A steel nipper handle needs a soft yellow first layer that stays put while a gloved hand squeezes with 500 N and twists; 100,000 are needed a year. Taking the layer's open end as datum, the steel measures 10.2 × 8.5 mm there, swells to 11 × 11 mm at 77.5 mm, and tapers to a round end 8.6 mm wide at 128.3 mm, its centre line drifting about 2.8 mm sideways and 2.8 mm in height on the way. A black outer layer covers everything beyond the first 5.5 mm and has to fuse to this one, and since the steel is a forging that varies and bows slightly, it can't serve as a mould core.

I mould this layer in yellow TPE as a separate sleeve and stretch it over the handle, so the forging's scatter never meets a mould. The bore follows the steel but is 0.3 mm a side smaller, so the sleeve grips along its length. The open end has to stretch about 15% to pass the swell, from 31.4 to 36.2 mm round the bore, and then closes behind it. That locks the sleeve without glue.

The outside stands 0.7 mm off the steel, which makes the wall about 1 mm on the flats. The sides slope 4° each way from the middle so that a two-part mould opens. A long core supported only at the open end would bend under the plastic, so a 2.5 mm hole through the tip lets it be held there too. The outer rim of the open end is rounded 0.3 mm.

The part in FreeCAD (millimetres):

```python
"""Inner coat. The origin is on the nipper's rivet axis, in the middle plane where its two levers meet; the open end lies at x = 67.5 and the tip points to +X."""

from math import radians, sin, tan
import FreeCAD as App
import Part
from FreeCAD import Vector

PLATE = 7
COLLAR_X = 67.5
SHANK_Y, SHANK_WIDTH, SHANK_HEIGHT = 14.2, 10.2, 8.5  # of the steel at the open end
DRAFT = 10
CORNER = 1.2
PARTING = PLATE - SHANK_HEIGHT / 2  # height of the steel's middle at the open end
TIP_X, TIP_Y = 191.5, 17  # centre of the round end, where the handle has reached the middle plane
HANDLE = [  # x, y, width, height, corner radius of the steel under the grip
    (COLLAR_X, SHANK_Y, SHANK_WIDTH, SHANK_HEIGHT, CORNER), (90, 15.1, 10.5, 9.6, 2.5), (115, 15.9, 11, 10.6, 3.4),
    (145, 16.5, 11, 11, 3.8), (169, 16.9, 10.6, 10.6, 3.9), (182.5, TIP_Y, 10, 10, 3.8), (TIP_X, TIP_Y, 8.6, 8.6, 3.4)]
WALL = 0.7
STRETCH = 0.3  # a side: the inner coat is moulded this much under the handle
PILOT_D = 2.5  # hole in the tip of the inner coat, through which its core is steadied
COAT_DRAFT, LIP = 4, 0.3


def rounded(origin, corners):
    """A face square to X through corners (u, v, radius), with u along Y and v along Z from the origin."""
    points = [origin + Vector(0, u, v) for u, v, _ in corners]
    arcs, ends = [], []
    for i, (point, (_, _, radius)) in enumerate(zip(points, corners)):
        if radius:
            back = (points[i - 1] - point).normalize()
            ahead = (points[(i + 1) % len(points)] - point).normalize()
            inward = (back + ahead).normalize()
            half_angle = back.getAngle(ahead) / 2
            reach = radius / tan(half_angle)
            start, end = point + back * reach, point + ahead * reach
            middle = point + inward * (radius / sin(half_angle) - radius)
            arcs.append(Part.Arc(start, middle, end).toShape())
            ends.append((start, end))
        else:
            arcs.append(None)
            ends.append((point, point))

    edges = []
    for i, arc in enumerate(arcs):
        if arc:
            edges.append(arc)
        edges.append(Part.LineSegment(ends[i][1], ends[(i + 1) % len(ends)][0]).toShape())
    return Part.Face(Part.Wire(edges))


def widest_z(x):
    """Height of the parting along the handle, which leans over to the middle plane."""
    return PARTING * (TIP_X - x) / (TIP_X - COLLAR_X)


def handle(wall=0):
    """The steel handle with its round end, or the solid shape of a coat that far outside it (of its bore, if inside)."""
    sections = []
    for x, y, width, height, radius in HANDLE:
        a, b, r = width / 2 + wall, height / 2 + wall, radius + wall
        lean, ridge = (COAT_DRAFT, r) if wall > 0 else (DRAFT, 0)
        top = a - b * tan(radians(lean))
        sections.append(rounded(
            Vector(x, y, widest_z(x)),
            [(a, 0, ridge), (top, b, r), (-top, b, r), (-a, 0, ridge), (-top, -b, r), (top, -b, r)]))
    body = Part.makeLoft([section.OuterWire for section in sections], True, False, False, 8)

    # the round end: half of the last section, turned about the upright through its centre
    side = Part.makeBox(
        2 * SHANK_WIDTH, SHANK_WIDTH, 2 * SHANK_WIDTH,
        Vector(TIP_X - SHANK_WIDTH, TIP_Y - SHANK_WIDTH, -SHANK_WIDTH))
    half = sections[-1].common(side).Faces[0]
    end = half.revolve(Vector(TIP_X, TIP_Y, 0), Vector(0, 0, 1), 180)
    return body.fuse(end)


coat_outside = handle(WALL)
open_end = min(coat_outside.Faces, key=lambda face: face.CenterOfMass.x)
coat_outside = coat_outside.makeFillet(LIP, open_end.Edges)

pilot = Part.makeCylinder(PILOT_D / 2, SHANK_WIDTH, Vector(TIP_X, TIP_Y, 0), Vector(1, 0, 0))

result = coat_outside.cut(handle(-STRETCH)).cut(pilot)
Part.show(result)
```
